- Drives one wrist axis of a robot from a servo motor. 1,500 a year.
- Datum: the motor's flange face, z along its shaft.
- Shaft Ø22, from a shoulder at z 6 to its end at z 28, with a 6 mm key standing 2.5 mm high and an M6 thread in the end.
- Mating gear: module 2, 50 teeth, 16 mm wide, from z 53 to 69, axis 85 mm away.
- The pinion goes in with the motor, through a Ø96 hole.
- Torque 11.5 N m, 28 at peak, both ways, at up to 3,400 rpm.
- Runs in grease. The motor must come off with its pinion as one unit.

A centre distance of 85 mm at module 2 leaves 35 teeth beside the gear's 50. The tips are Ø74, so the pinion passes the Ø96 hole on its motor. Peak torque puts 28 / 0.035 = 800 N on the teeth. They are hobbed in 16MnCr5 and case-hardened for steady running both ways.

The teeth begin 25 mm beyond the shaft's end, so a Ø38 hub reaches back to the shaft's shoulder. The ground bore is 0.02 mm over the shaft, and a keyway takes the torque. The bore narrows to Ø6.6 at z 32, so a broach cannot pass and the keyway is slotted from the motor's end. If it ended square in solid metal at z 28, the slotting tool would have nowhere to run out. A Ø29 groove in the bore from z 28 to 32 gives it 4 mm; the groove is 0.7 mm deeper than the keyway and leaves 4.5 mm of hub wall.

The bore runs 4 mm past the shaft's end. An M6 screw, sunk deep in the hub from the toothed end, can therefore draw the hub hard against the shoulder.

CAD program (CadQuery, mm):

```python
"""B pinion."""

import math
import cadquery as cq

SHAFT_PLAY, KEY_PLAY = 0.02, 0.3  # a pinion on its motor's shaft, and over its key
RUNOUT_D, RUNOUT = 29, 4  # groove in the bore where the keyway's slotting tool runs out
LEAD = 0.5  # lead-in chamfer
CLEARANCE = 6.6
HEAD_D = 10


def sin(angle):
    return math.sin(math.radians(angle))


def cos(angle):
    return math.cos(math.radians(angle))


def tan(angle):
    return math.tan(math.radians(angle))


shaft, reach = 22, 28
width, height = 6, 2.5
MOTOR_SHOULDER = 6
module, teeth, gear_width, thinned = 2, 35, 16, 0.04
tip_d = module * (teeth + 2)
MOUNT_FACE = 175
GEAR_X = 228


def half_tooth(module, teeth, r, backlash):
    """Half the angle of a 20 degree involute tooth at radius r."""
    def involute(angle):
        return math.degrees(tan(angle)) - angle

    base = module * teeth / 2 * cos(20)
    return (90 - math.degrees(backlash)) / teeth + involute(20) - involute(math.degrees(math.acos(min(base / r, 1))))


def cut_teeth(body, z):
    """Cuts the gaps of a spur gear from z upward; a tooth stands on +x."""
    pitch_r = module * teeth / 2
    root, tip = pitch_r - 1.25 * module, pitch_r + 1.1 * module
    foot = max(pitch_r * cos(20), pitch_r - module)
    flank = [(r * cos(a), r * sin(a)) for r in (foot, pitch_r, tip) for a in [180 / teeth - half_tooth(module, teeth, r, thinned)]]
    other = [(x, -y) for x, y in flank]
    floor = flank[0][1] * root / foot - 0.12 * module
    gap = (
        cq.Workplane("XY", origin=(0, 0, z))
        .moveTo(*flank[0])
        .threePointArc(flank[1], flank[2])
        .lineTo(tip + module, 0)
        .lineTo(*other[2])
        .threePointArc(other[1], other[0])
        .lineTo(root, -floor)
        .lineTo(root, floor)
        .close()
        .extrude(gear_width)
        .val()
    )
    gaps = cq.Workplane("XY").polarArray(0, 180 / teeth, 360, teeth).eachpoint(lambda loc: gap.moved(loc))
    return body.cut(gaps)


# counted from the motor's face; seat: where its end screw bears
hub_r, tip_r = 38 / 2, tip_d / 2
bore_r, screw_r, head_r = (shaft + SHAFT_PLAY) / 2, CLEARANCE / 2, (HEAD_D + 1) / 2
teeth_at = GEAR_X - MOUNT_FACE
seat = 39
end = teeth_at + gear_width
section = [
    (bore_r + LEAD, MOTOR_SHOULDER),
    (hub_r - LEAD, MOTOR_SHOULDER),
    (hub_r, MOTOR_SHOULDER + LEAD),
    (hub_r, teeth_at),
    (tip_r - LEAD, teeth_at),
    (tip_r, teeth_at + LEAD),
    (tip_r, end - LEAD),
    (tip_r - LEAD, end),
    (head_r, end),
    (head_r, seat),
    (screw_r, seat),
    (screw_r, reach + RUNOUT),
    (bore_r, reach + RUNOUT),
    (bore_r, MOTOR_SHOULDER + LEAD),
]

gear = cq.Workplane("XZ").polyline(section).close().revolve(360, (0, 0, 0), (0, 1, 0))

# DIN 6885 keyway
keyway = cq.Workplane("XY").box(shaft / 2 + height + KEY_PLAY, width, reach, centered=(False, True, False))
groove = cq.Workplane("XY", origin=(0, 0, reach)).circle(RUNOUT_D / 2).extrude(RUNOUT)
gear = gear.cut(keyway).cut(groove)

result = cut_teeth(gear, teeth_at)
```
